- Joins two neighbouring AA cells in series at the end of a toy's battery bay: the plus pole of one, and a coil spring for the minus pole of the other.
- Cell axes are 14.55 mm apart. From their height, the plate may reach 6.7 below and 7.4 above.
- The bay holds it, with glue, in two upright slots that are open below. They are 25.85 apart across their floors and 0.69 wide at the bottom, narrowing to 25.65 and 0.49 at 2.8 above the cells' axes. Lips in front of the slots stop a flat cell end at least 1.45 from the plate's back; a plus pole passes beside them.
- The bay's upper corner is rounded to 7.3, about a cell's axis.
- The spring is 5 outside and 4.1 inside, pushes with 5 N, and is soldered on.
- Up to 1.5 A; damp hands and the odd leaking cell.
- 400,000 a year.

At 400,000 a year a strip of DC01 steel, 0.4 mm thick, is pierced, dimpled and blanked in one die, then nickel plated against corrosion and for soldering. Steel conducts well enough: across the hole 4.8 mm² is left, so 1.5 A loses about 0.6 mV between the cells.

- The plate is 25.55 × 13.5 mm and slides into its slots with 0.3 mm play in width at its foot and 0.1 mm at the top of its upright edges.
- Its upper corners are cut off by 3 × 4 mm. A square corner would lie 8.7 mm from the cell's axis and foul the bay's 7.3 mm rounding.
- A dimple 0.5 mm high meets the plus pole. Its top is 0.9 mm from the plate's back, so a reversed cell's flat end stops at least 0.55 mm short of it.
- The second dimple, 3.6 mm at its foot, centres the spring. Two equal dimples also let the same plate serve either end of the bay.
- The 1.6 mm hole is the die's pilot.

The part in CadQuery (millimetres):

```python
"""Bridge contact, drawn lying on its back: y is the height above the cells' axes, and the dimples point to +z."""

import cadquery as cq

CELL_PITCH = 14.55
CELL_Z = 13.7
CONTACT_T = 0.4
CONTACT_W = 11
DIMPLE = (2.6, 0.5)  # reaches a plus pole between the slots' lips, which hold a reversed cell off
CONTACT_Z = (7, 20.5)
CONTACT_HOLE = 1.6  # the die's pilot

cells = 2

half = (CONTACT_W + (cells - 1) * CELL_PITCH) / 2
low, high = (z - CELL_Z for z in CONTACT_Z)
contact_outline = [
    (-half, low),
    (half, low),
    (half, high - 4),
    (half - 3, high),
    (3 - half, high),
    (-half, high - 4),
]

top, height = DIMPLE
cone = cq.Solid.makeCone(top / 2 + height, top / 2, height)
dimples = (
    cq.Workplane("XY")
    .rarray(CELL_PITCH, 1, cells, 1)
    .eachpoint(lambda loc: cone.moved(loc))
)

result = (
    cq.Workplane("XY")
    .polyline(contact_outline)
    .close()
    .extrude(CONTACT_T)
    .edges("|Z")
    .fillet(0.5)
    .faces(">Z")
    .workplane(origin=(0, 0, 0))
    .hole(CONTACT_HOLE)
    .union(dimples.translate((0, 0, CONTACT_T)))
    .cut(dimples)
)
```
